- Function: fixes a bare speed controller to a quadcopter's arm, and insulates and cushions it.
- Datum: distances along the arm from the craft's centre.
- Arm: flat, 11 mm wide. A hexagonal spacer ends at 17 mm, and a slot that must stay open starts at 34.1 mm.
- Board: 17 x 11 mm, centred at 26 mm, with parts up to about 1 mm high on its underside.
- Load: a board of under 1 g with six soldered leads, shaken by a rotor at up to 59,200 rpm and by crashes.
- Fitting: by hand, with no fasteners through the board.
- 2,000 pieces a year.

A board this light needs no screws, so double-sided foam does all three jobs at once: it holds, insulates and cushions. It is cut from sheet, with 0.5 mm corner radii.

The thickness is 2 mm. Parts 1 mm high can sink into the foam and still keep about 1 mm of it between them and the arm.

At 10 mm wide, the pad stays 0.5 mm inside each edge of the arm, so no sticky edge hangs out to collect dust. Its 12 mm length runs from 18.8 to 30.8 mm. That clears the spacer by 1.8 mm and the slot by 3.3 mm, and still covers most of the board's length.

The model, in CadQuery:

```python
"""Foam tape. The origin is the middle of its underside, 24.8 mm from the craft's centre; x runs outward along the arm, z up."""

import cadquery as cq

TAPE_L = 12
TAPE_W = 10
TAPE_T = 2
length = TAPE_L
width = TAPE_W
thickness = TAPE_T
radius = 0.5

result = (
    cq.Workplane("XY")
    .rect(length, width)
    .extrude(thickness)
    .edges("|Z")
    .fillet(radius)
)
```
